The last double gear in a switch presser's drive, just ahead of the output, sees the highest loads of the set. Positions z are along its fixed steel pin, 1.2 mm in diameter.

- Input: pinion of module 0.4, 10 teeth, 20°, shift +0.45, z = 3.8 to 7, at 7.4 mm. Reduction 2.7:1.
- Output: toothed sector of module 0.5, cut as a 24-tooth wheel without shift, z = 7.3 to 12.3, at 8.71 mm, driven by 10 teeth.
- End faces: frame boss, 2.8 across, at z = 4.0; lid at z = 12.4.
- Torque at stall: 82 N mm, in both directions, with shocks as the arm meets a hard switch.
- Speed: up to 181 rpm, greased.
- Life: 100,000 presses; 100,000 gears a year.

At stall the wheel's teeth carry 82 / 5.4 = 15 N and the pinion's 82 / 2.56 = 32 N. That calls for a stronger plastic, so this gear is moulded in PA6-GF30.

The wheel has 27 teeth and is 2.9 mm wide, from z = 4.1 to 7, just short of the sector's plane. Each tooth gap ends in a full round, tangent to both flanks, which eases the stress at the root where repeated shocks would start a crack.

The pinion is shifted by +0.45 against undercut, and the 8.71 mm centre distance allows for it. It runs from the wheel to z = 12.3, so the sector's full 5 mm width is in mesh and the end itself meets the lid. Play is 0.1 mm at each end.

With a 1.25 mm bore, 1.4 mm of material remains under the pinion's tooth gaps. Three gates feed the wheel from its back, in wells 0.4 deep outside the frame's boss.

The model, in CadQuery:

```python
"""Fourth gear."""

import math
import cadquery as cq

STAGES = ((0.25, 10, 43), (0.3, 10, 33), (0.3, 10, 36), (0.4, 10, 27), (0.5, 10, 24))  # 331:1
PRESSURE_ANGLE, SHIFT, PINION_ADDENDUM, WHEEL_ADDENDUM = 20, 0.45, 0.85, 1.1  # the last three in modules
WHEEL_SHIFTS = (-SHIFT, -SHIFT, -SHIFT, -SHIFT, 0)  # the sector keeps its full root
ROOT_GAP, THINNING = 0.25, 0.15  # in modules; the backlash comes off the pinions
WHEEL_Z = ((10.8, 12.2), (0.4, 1.4), (1.7, 3.8), (4.1, 7), (7.3, 12.3))  # back and front face of each wheel
OUTPUT_PIN_D = 1.2
GEAR_PLAY = 0.05
END_PLAY = 0.1
GATES, GATE_R, WELL_D, WELL_H = 3, 3, 1.3, 0.4  # wells in each wheel's web that keep its gate scars below the face
LEAD_IN = 0.3


def polar(radius, degrees):
    angle = math.radians(degrees)
    return radius * math.cos(angle), radius * math.sin(angle)


def involute(radians):
    return math.tan(radians) - radians


def tooth_angle(module, teeth, shift, radius):
    """Half of what an involute tooth spans at a radius, in degrees."""
    alpha = math.radians(PRESSURE_ANGLE)
    at = math.acos(min(module * teeth / 2 * math.cos(alpha) / radius, 1))
    half = (math.pi / 2 + 2 * shift * math.tan(alpha) - (THINNING if shift > 0 else 0)) / teeth
    return math.degrees(half + involute(alpha) - involute(at))


def tip_radius(module, teeth, shift):
    return module * (teeth / 2 + shift + (PINION_ADDENDUM if shift > 0 else WHEEL_ADDENDUM))


def root_radii(module, teeth, shift):
    """The floor of a tooth gap, and where its arc meets the flanks. A wheel's is a full round, tangent to them; a pinion's stays flatter, to pass the wheel's broad tips."""
    root = module * (teeth / 2 + shift - (WHEEL_ADDENDUM if shift > 0 else PINION_ADDENDUM))
    floor = root - ROOT_GAP * module
    if shift > 0:
        return floor, root
    for _ in range(10):
        lean = math.acos(min(module * teeth / 2 * math.cos(math.radians(PRESSURE_ANGLE)) / root, 1))
        half_gap = math.radians(180 / teeth - tooth_angle(module, teeth, shift, root))
        root = floor * math.cos(lean + half_gap) / (math.cos(lean) - math.sin(half_gap))
    return floor, root


def gear_outline(module, teeth, shift, z):
    """Involute teeth with round roots at height z."""
    (floor, root), tip = root_radii(module, teeth, shift), tip_radius(module, teeth, shift)
    start = max(root, module * teeth / 2 * math.cos(math.radians(PRESSURE_ANGLE)))
    radii = [start + (tip - start) * k / 4 for k in range(5)]
    flank = [(r, tooth_angle(module, teeth, shift, r)) for r in radii]
    foot, land, pitch = flank[0][1], flank[-1][1], 360 / teeth
    outline = cq.Workplane("XY", origin=(0, 0, z)).moveTo(*polar(root, -foot))
    for k in range(teeth):
        turn = k * pitch
        if start > root:
            outline = outline.lineTo(*polar(start, turn - foot))
        outline = (
            outline.spline([polar(r, turn - half) for r, half in flank[1:]], includeCurrent=True)
            .threePointArc(polar(tip, turn), polar(tip, turn + land))
            .spline([polar(r, turn + half) for r, half in flank[-2::-1]], includeCurrent=True)
        )
        if start > root:
            outline = outline.lineTo(*polar(root, turn + foot))
        outline = outline.threePointArc(polar(floor, turn + pitch / 2), polar(root, turn + pitch - foot))
    return outline.close()


def pinion_outline(stage, z):
    module, pinion, _ = STAGES[stage]
    return gear_outline(module, pinion, SHIFT, z)


def wheel_outline(stage):
    module, _, wheel = STAGES[stage]
    return gear_outline(module, wheel, WHEEL_SHIFTS[stage], WHEEL_Z[stage][0])


def bore_for_pin(pin, back, front):
    radius = (pin + GEAR_PLAY) / 2
    return (
        cq.Workplane("XZ")
        .polyline([(0, back), (radius + END_PLAY, back), (radius, back + LEAD_IN), (radius, front), (0, front)])
        .close()
        .revolve(360, (0, 0, 0), (0, 1, 0))
    )


def gate_wells(face, inward):
    """Wells in a wheel's face, outside the ring that takes its thrust; inward is the way along z into the wheel."""
    return (
        cq.Workplane("XY", origin=(0, 0, face))
        .polarArray(GATE_R, 0, 360, GATES)
        .circle(WELL_D / 2)
        .extrude(inward * WELL_H)
    )


stage = 3
pin = OUTPUT_PIN_D

(back, front), end = WHEEL_Z[stage], WHEEL_Z[stage + 1][1]
result = (
    wheel_outline(stage)
    .extrude(front - back)
    .union(pinion_outline(stage + 1, front).extrude(end - front))
    .cut(gate_wells(back, 1))
    .cut(bore_for_pin(pin, back, end))
)
```
